Two USB sockets are to sit in the front lip of a machine's console, set back so that plugs and sleeves do not catch the sockets' edges.

- The lip is 1.5 mm steel sheet, 22 mm high up to its bend into the console's slope. A notch 79 mm wide, open at the bottom, runs up through its whole height and through the bend.
- The sockets' mounting face must be 10.6 mm behind the lip's outer face.
- Each socket has a mouth of 15.2 × 7.2 mm and fits from behind. Its flange is 36.5 mm long, with M3 threads 14.5 mm either side of the middle.
- Both sockets sit side by side at mid-height.
- The part is joined permanently to the back of the lip, and painted with it.
- It has to stand the push of plugs going in, many times a day.
- One per machine, 300 a year.

A shallow channel does the job: 1.5 mm DC01, like the lip it is welded to, laser cut and bent twice. Its web is the sockets' mounting face, and its two legs run 9.1 mm forward to the back of the lip. With the lip's own 1.5 mm that makes the 10.6 mm of set-back.

The channel is 82 mm wide outside and 79 mm inside. The legs' inner faces are thus flush with the notch's sides, and their full thickness bears on the lip, so a plug's pull goes into metal, and its push into the weld. It is 21 mm high, 1 mm less than the lip: with the lower edges level, its legs end just below the bend and lie on flat sheet.

The sockets are 38 mm apart, which leaves 1.5 mm between their flanges. Each window is 16 × 8 mm, 0.4 mm larger all round than the mouth. Four 3.4 mm holes take M3 screws from the front, so a worn socket can be changed.

CAD program (FreeCAD, mm):

```python
"""USB pocket. Origin: the middle of the web's front face, 10.6 behind the lip's outer face; z points forward to the lip, y up."""

import math
import FreeCAD as App
import Part
from FreeCAD import Vector


def both(*sizes, about=0):
    return [about + side * size for size in sizes for side in (-1, 1)]


CLEARANCE = {3: 3.4, 4: 4.5, 5: 5.5, 6: 6.6, 8: 9}
DECK_Z = 190
SKIN = 1.5
SLOPE = 32
CREASE_Z = 45
LIP_Y = -(DECK_Z - CREASE_Z) * math.tan(math.radians(SLOPE))
NOTCH_W = 79
NOTCH_H = 21
PORT_Y = -80
USB_X = 19
USB_EAR = 14.5


def block(xs, ys, zs):
    size = [b - a for a, b in (xs, ys, zs)]
    return Part.makeBox(*size, Vector(xs[0], ys[0], zs[0]))


def folded(half, depth, width, t):
    """A sheet bent into a U, open towards +z, with its web's inside at z = 0; each bend's inside radius is t."""
    inner = half - t
    points = [
        Vector(x, -width / 2, z)
        for x, z in (
            (-half, depth), (-half, -t), (half, -t), (half, depth),
            (inner, depth), (inner, 0), (-inner, 0), (-inner, depth),
        )
    ]
    section = Part.Face(Part.makePolygon(points + points[:1]))
    sheet = section.extrude(Vector(0, width, 0))
    for x, z, radius in ((inner, 0, t), (half, -t, 2 * t)):
        bends = [
            e for e in sheet.Edges
            if abs(abs(e.CenterOfMass.x) - x) < 1e-4 and abs(e.CenterOfMass.z - z) < 1e-4
        ]
        sheet = sheet.makeFillet(radius, bends)
    return sheet


windows = [(x, (16, 8)) for x in both(USB_X)]
screw_x = both(USB_X - USB_EAR, USB_X + USB_EAR)

half, depth = NOTCH_W / 2 + SKIN, PORT_Y - LIP_Y - SKIN
pocket = folded(half, depth, NOTCH_H, SKIN)
for x, (width, height) in windows:
    pocket = pocket.cut(block(both(width / 2, about=x), both(height / 2), (-SKIN, 0)))
for x in screw_x:
    pocket = pocket.cut(Part.makeCylinder(CLEARANCE[3] / 2, SKIN, Vector(x, 0, -SKIN)))

result = pocket
Part.show(result)
```
